Design the right-hand roll-control surface of a foam aeroplane with a 1.1 m wing. The datum is the hinge line at the control horn; s runs toward the tip, a aft.

- It fills the wing's outline from s −139 to +138 mm and 36 mm aft of the hinge line. The wing there is flat below, about 10.8 mm thick at the hinge and 3 mm at the trailing edge. The notch in the wing is 1.5 mm longer at each end, and its front face stands upright 0.5 mm ahead of the hinge line.
- Three pinned hinges at s −124, −18 and +122, with pins 4.5 mm above the underside. Each leaf is 12 long, 11 wide and 1 thick, with 2.4 mm knuckles.
- The horn stands on the underside at s 0, in a plywood plate 2 mm thick and 22 wide that is cemented to the foam from a 6.5 to 32.5. Its keel is 2 mm thick and reaches 2.5 mm into the surface between a 18 and 25.
- Travel 20° each way.
- Air load about 3 N; the rod pulls 16 N if the servo stalls.
- 3,000 a year, used outdoors and landed on grass.

Three newtons spread over 277 mm is little, so a solid moulding in expanded polypropylene is stiff enough, and it shrugs off knocks. The 3 mm trailing edge is also about what the beads need to fill the tool.

To swing both ways, the front edge is bevelled above and below at 30° from upright: 20° of travel and 10° to spare. Between the bevels stays a land 1.2 mm high, set 0.5 mm behind the pins, so the gap to the wing is only 1 mm.

The leaves are cemented into moulded slits 1.2 mm thick that reach 12.1 mm behind the pins. Their mouths flare by 0.3 mm in thickness and 1.2 mm in width, so that a leaf carrying cement enters without scraping. A recess at each mouth clears the knuckles. A slide in the tool forms all three slits from the front.

A pocket 2.2 mm wide and 2.6 mm deep takes the horn's keel. It places the horn at assembly and helps it to resist the rod.

CAD program (FreeCAD, mm):

```python
"""Aileron right, where it sits in the aeroplane: x to the left wing tip, y aft from the nose, z up from the belly.
The brief's datum, on the underside at the horn, lies at (-305, 378.5, 104); s runs toward -x."""

import math
import FreeCAD as App
import Part
from FreeCAD import Vector

GLUE = 0.1
PLY_THIN = 2
ROOT_X = 70
WING_LE, WING_TE, LE_SWEEP, TE_SWEEP = 214, 427, 1.9, -2.35  # at the centre plane; degrees
WING_Z, DIHEDRAL, INCIDENCE = 104, 1, 1
EDGE = 3  # trailing edges as thick as the beads need to fill them
WING_UPPER = [(1.2, 2), (5, 4.5), (12, 6.9), (22, 8.5), (35, 9.1), (50, 8.3), (65, 6.5), (82, 3.6)]  # per cent of the chord
WING_LOWER, WING_FLAT, WING_WEDGE = [(1.2, 1.4), (5, 2.3), (12, 2.7)], 22, 0.027  # flat from 22% aft
TIP_X = (542, 513)  # the raked last rib: x at the leading and at the trailing edge
AILERON_X, AILERON_CHORD = (166, 443), 36
HINGE_GAP, HINGE_LAND = 0.5, 0.6  # gap a side at the hinge; half the land between the bevels
THROW = 20  # degrees each way; the V-grooves open 10 more
LEAF_W = 11
LEAF_L = 12
LEAF_T = 1
KNUCKLE_D = 2.4
SLIT_FLARE = (0.3, 1.2)  # a leaf's slit is this much thicker and wider at its mouth
AILERON_HINGES = (-124, -18, 122)
AILERON_PIVOT = 4.5  # the pins above the wing's underside
HORN_TAB = (13, 25)
KEEL_A, KEEL_DEPTH = 18, 2.5  # from here aft the horn's tab runs on into the foam
AILERON_HORN_X = 305


def tan(degrees):
    return math.tan(math.radians(degrees))


def wing_foil(nose, tail):
    """A section from nose to tail; the last stretch below is straight."""
    chord = (tail - nose).Length
    upper = [(u, (h * chord + u * EDGE / 2) / 100) for u, h in WING_UPPER + [(100, 0)]]
    lower = [(u, h * chord / 100) for u, h in WING_LOWER]
    lower += [(u, EDGE / 2 + WING_WEDGE * chord * (1 - u / 100)) for u in (WING_FLAT, 100)]

    def at(u, h):
        return nose + (tail - nose) * (u / 100) + Vector(0, 0, h)

    front = lower[-2::-1]
    points = [at(u, -h) for u, h in front] + [nose] + [at(u, h) for u, h in upper]
    marks = [-u ** 0.6 for u, _ in front] + [0.0] + [u ** 0.6 for u, _ in upper]
    heel = at(100, -lower[-1][1])
    curve = Part.BSplineCurve()
    curve.interpolate(Points=points, Parameters=marks)
    return Part.Wire([curve.toShape(), Part.makeLine(points[-1], heel), Part.makeLine(heel, points[0])])


def chord_point(x, y):
    """A point of the left wing's chord plane."""
    return Vector(x, y, WING_Z + x * tan(DIHEDRAL) - (y - WING_LE) * tan(INCIDENCE))


def leading(x):
    return chord_point(x, WING_LE + x * tan(LE_SWEEP))


def trailing(x):
    return chord_point(x, WING_TE + x * tan(TE_SWEEP))


def under_wing(x, y):
    """A point of the left wing's flat underside."""
    return chord_point(x, y) - Vector(0, 0, EDGE / 2 + WING_WEDGE * (trailing(x).y - y))


def wing_body():
    """The left panel between its first and last ribs."""
    root = wing_foil(leading(ROOT_X), trailing(ROOT_X))
    rib = wing_foil(leading(TIP_X[0]), trailing(TIP_X[1]))
    return Part.makeLoft([root, rib], True, True)


def aileron_hinge():
    """The aileron's frame on the underside at the horn: x along the hinge, y aft, z up into the wing."""
    origin, further = [under_wing(x, trailing(x).y - AILERON_CHORD) for x in (AILERON_HORN_X, AILERON_X[1])]
    along = (further - origin).normalize()
    up = along.cross(under_wing(origin.x, origin.y + 1) - origin).normalize()
    return App.Placement(origin, App.Rotation(along, up.cross(along), up, "XZY"))


AILERON = aileron_hinge()


def behind_hinge():
    """What lies behind the hinge between two planes: the bevelled surface itself."""
    bevel, deep = tan(THROW + 10), 16
    flank = [(HINGE_GAP, HINGE_LAND), (HINGE_GAP + deep * bevel, HINGE_LAND + deep), (60, HINGE_LAND + deep)]
    corners = [Vector(-300, a, AILERON_PIVOT + h) for a, h in flank]
    corners += [Vector(-300, a, AILERON_PIVOT - h) for a, h in reversed(flank)]
    prism = Part.Face(Part.makePolygon(corners + corners[:1])).extrude(Vector(600, 0, 0))
    ends = Part.makeBox(AILERON_X[1] - AILERON_X[0], 300, 200, Vector(AILERON_X[0], 250, 0))
    return prism.transformed(AILERON.toMatrix()).common(ends)


def slit_section(s, a, width, thick):
    x, z = width / 2, thick / 2
    corners = [Vector(s + i * x, a, AILERON_PIVOT + k * z) for i, k in ((-1, -1), (1, -1), (1, 1), (-1, 1))]
    return Part.makePolygon(corners + corners[:1])


def hinge_slits():
    """For each hinge, the slit for its leaf and a recess for its knuckles."""
    width, thick = LEAF_W + 2 * GLUE, LEAF_T + 2 * GLUE
    recess_w, recess_d, recess_h = width + 2 * SLIT_FLARE[1], KNUCKLE_D / 2 + 3 * GLUE, 6
    slits = []
    for s in AILERON_HINGES:
        mouth = slit_section(s, 0, width + SLIT_FLARE[1], thick + SLIT_FLARE[0])
        end = slit_section(s, LEAF_L + GLUE, width, thick)
        slit = Part.makeLoft([mouth, end], True, True)
        recess = Part.makeBox(recess_w, recess_d, recess_h, Vector(s - recess_w / 2, 0, AILERON_PIVOT - recess_h / 2))
        slits += [slit, recess]
    return slits


def keel_pocket():
    """The horn's keel finds its place in it."""
    middle = (KEEL_A + HORN_TAB[1]) / 2
    length, width, height = HORN_TAB[1] - KEEL_A + 1, PLY_THIN + 2 * GLUE, 8
    return Part.makeBox(width, length, height, Vector(-width / 2, middle - length / 2, KEEL_DEPTH + GLUE - height))


def make_aileron_left():
    aileron = wing_body().common(behind_hinge())
    for tool in [keel_pocket()] + hinge_slits():
        aileron = aileron.cut(tool.transformed(AILERON.toMatrix()))
    return aileron


def make_aileron_right():
    return make_aileron_left().mirror(Vector(0, 0, 0), Vector(1, 0, 0))


result = make_aileron_right()
Part.show(result)
```
